The gear case of a robot-joint servo motor holds a planetary ring gear inside and the stator outside, and passes their torque to the housing. Heights count from its mounting face.
- Housing: locating seat 74 mm wide, 2 mm deep; eight M3 screws on a 67 mm circle reach 3.5 mm past the face.
- Bearing clamp washer, 60.4 mm wide: press it forward at height 2.0.
- Ring gear: 56.06 mm outside, at 7 to 17, keyed by four dowels 2 x 16 on a 56 mm circle, set in retaining compound.
- Planet carrier inside: 46 mm wide, up to 20.5.
- Stator: 60 mm bore, at 7 to 23, bonded with 0.04 mm play.
- Shaft seal 12 x 18 x 3, from 22.7.
- Winding: 63.2 mm bore, at 4.5 to 25.5. Rotor: from 26.2.
- Peak torque: 30.8 N m from the ring, 6.2 N m from the stator, same direction.
- Low mass; grease inside.
- 1,500 a year.

Ring gear and stator leave less than 2 mm between them, so the case is a thin sleeve with a flange and a roof. It is turned from 7075-T6 for low mass, drilled and tapped.

The ring is 0.06 mm larger than its 56 mm seat and swells the wall by about 0.04 mm. The stator seat is therefore turned to 59.92 mm, which leaves the 0.04 mm for adhesive afterwards. The bore ahead of the seat is 56.5 mm, so the ring grips only over its last 9.5 mm.

The dowel holes lie half in the case and half in the ring. They are drilled and reamed from the roof while the bore is still 50 mm wide, and the ring's seat is bored afterwards: in a half-open wall the drill would run off. Each dowel takes at most 30.8/(4 x 0.028) = 275 N, and is rooted in solid wall behind the ring, where the compound also keeps grease from leaking out along it. Eight tapped holes pass on the whole torque, 37/(8 x 0.0335) = 138 N each.

A step 2.0 mm deep presses on the washer. The 1.5 mm roof clears the carrier by 1 mm, and its seal boss ends 0.5 mm short of the rotor.

CAD program (build123d, mm):

```python
"""Gear case."""

from math import cos, radians, sin
from build123d import *

def polar(radius, angle):
    return radius * cos(radians(angle)), radius * sin(radians(angle))


def circle_of(diameter, count, start=0):
    return [polar(diameter / 2, start + 360 * i / count) for i in range(count)]


def height(steps, count=None):
    """Turned faces are lists of (diameter, length), from the bottom up: the height of the first so many."""
    return sum(length for _, length in steps[:count])


EDGE = 0.2
REAM_ROOM = 0.5
LEAD_IN = (0.4, 0.7)  # 30 degrees, where pieces meet unseen
SPIGOT_PLAY = 0.08
GLUE_GAP = 0.04
LOCATING_FIT = 0.04
RING_D = 56
CASE_SWELL = 0.04  # the pressed-in ring widens the stator's seat by this much
DOWEL_D = 2
DOWEL_DEPTH = 17
DOWEL_HOLES = circle_of(RING_D, 4)
DOWEL_SEAT_D = DOWEL_D + 0.03
OUTPUT_BEARING = (40, 51, 5)
SEAL = (12, 18, 3)
CASE_D = 74
STATOR_BORE = 60
WASHER_D = 60.5
WASHER_OUT = [(OUTPUT_BEARING[1] - 0.4, 0.3), (WASHER_D - SPIGOT_PLAY, 1.7), (52, 2.5)]  # its nose bears on the outer ring alone
CASE_OUT = [(CASE_D + LOCATING_FIT, 3.5), (62, 3.5), (STATOR_BORE - GLUE_GAP - CASE_SWELL, 16), (22, 2.7)]
CASE_IN = [(WASHER_D, height(WASHER_OUT, 2)), (RING_D + 0.5, 5.5), (RING_D, 9.5), (50, 4.5), (14, 1.2), SEAL[1:]]
CASE_HOLES = circle_of(67, 8, 22.5)


def stairs(steps, inside=False, leads=()):
    """The (radius, z) outline of a turned face from the bottom up, its outer corners chamfered; leads numbers the faces that have a lead-in."""
    side, points, z = -1 if inside else 1, [], 0
    for i, (d, length) in enumerate(steps):
        for other, at, way in ((i - 1, z, 1), (i + 1, z + length, -1)):
            proud = other in (-1, len(steps)) or side * (d - steps[other][0]) > 4 * EDGE
            across, along = LEAD_IN if max(i, other) in leads else (EDGE, EDGE)
            points += [(d / 2 - side * across, at), (d / 2, at + way * along)][::way] if d and proud and length > 2 * EDGE else [(d / 2, at)]
        z += length
    return points


def half_section(outside, inside=None, leads=(), bore_leads=()):
    with BuildSketch(Plane.XZ) as section:
        Polygon(*stairs(outside, False, leads), *stairs(inside or [(0, height(outside))], True, bore_leads)[::-1], align=None)
    return section.sketch


def at(places, z):
    return [Pos(x, y, z) for x, y in places]


def reamed_hole(d, depth):
    Hole(d / 2, depth)
    Hole(round(d) / 2 - 0.1, depth + REAM_ROOM)


with BuildPart() as case:
    revolve(half_section(CASE_OUT, CASE_IN), Axis.Z)
    with Locations(CASE_HOLES):
        Hole(3 / 2)
    with Locations(at(DOWEL_HOLES, height(CASE_OUT, 3))):
        reamed_hole(DOWEL_SEAT_D, DOWEL_DEPTH)

result = case.part
```
